A cross plate joins a track beam to the plate that holds its final drive. Positions are from the track's middle and the sprocket's axis. The beam's 6 mm walls, 200 mm over their outer faces, butt against it 250 mm ahead of the axis; the sprocket's teeth reach 219 mm. On its other face stands the drive's plate, 286 mm high, from 80 to 95 mm inboard. A guard and its cover end 223 mm inboard. The drive pulls 17.5 kN at the track's middle at stall and 51 kN when stones jam the track; two gussets share the bending. Two G1/2 hose unions pass through 172 mm inboard, 100 mm above and below the axis, and two G1/4 unions 190 mm inboard, 22 mm above and below. Track guides 83 mm wide may rise to 120 mm below the axis when slack. Make 300 a year for muddy work.

The pull acts 87.5 mm from the middle of the drive's plate, so 17.5 × 0.0875 = 1.5 kN m bends this part. At 288 mm high and 15 mm thick its section modulus is 288 × 15² / 6 = 10,800 mm³, which gives about 140 MPa if it takes the whole moment alone. At 10 mm it would pass 300. A jam gives 415 MPa even at 15 mm, above S355's yield of 355, so the gussets must take their share.

Laser cutting makes the outline and all openings at once. The plate reaches from 223 mm inboard, where it ends flush with the cover, to 106 mm outboard, so both walls have a face to weld to. It leaves 16 mm to the sprocket's teeth.

A notch 96 mm wide and 32 mm deep in the lower edge lets the slack track's guides through, with 6.5 mm on each side. The holes for the unions are 22 and 14 mm, about 1 mm over their threads.

The part in build123d (millimetres):

```python
"""Bulkhead."""

from build123d import *

CORNER_R = 10
COVER_T = 3
BULKHEAD_T, BULKHEAD_OUT, BULKHEAD_HALF, BULKHEAD_R = 15, 106, 144, 20
GUIDE_NOTCH = (96, 32)  # in the bulkhead's lower edge: the guides of a slack track pass through it
GUARD_EDGE = -220
G12, G14 = (20.955, 1.814, 27, 12, 20), (13.157, 1.337, 19, 6, 13)  # ISO 228 thread, pitch, hexagon, bore, hose
UNION_AT = {G12: (-172, -100), G14: (-190, 22)}
UNION_PLAY = 1

inboard = GUARD_EDGE - COVER_T
with BuildPart() as plate:
    with BuildSketch() as outline:
        with Locations((inboard, 0)):
            Rectangle(BULKHEAD_OUT - inboard, 2 * BULKHEAD_HALF, align=(Align.MIN, Align.CENTER))
        fillet(outline.vertices().group_by(Axis.X)[-1].sort_by(Axis.Y)[-1], BULKHEAD_R)
        with Locations((0, -BULKHEAD_HALF)):
            RectangleRounded(GUIDE_NOTCH[0], 2 * GUIDE_NOTCH[1], CORNER_R, mode=Mode.SUBTRACT)
        for size, (out, up) in UNION_AT.items():  # for the unions
            with Locations((out, up), (out, -up)):
                Circle(round(size[0] + UNION_PLAY) / 2, mode=Mode.SUBTRACT)
    extrude(amount=BULKHEAD_T)

result = plate.part
```
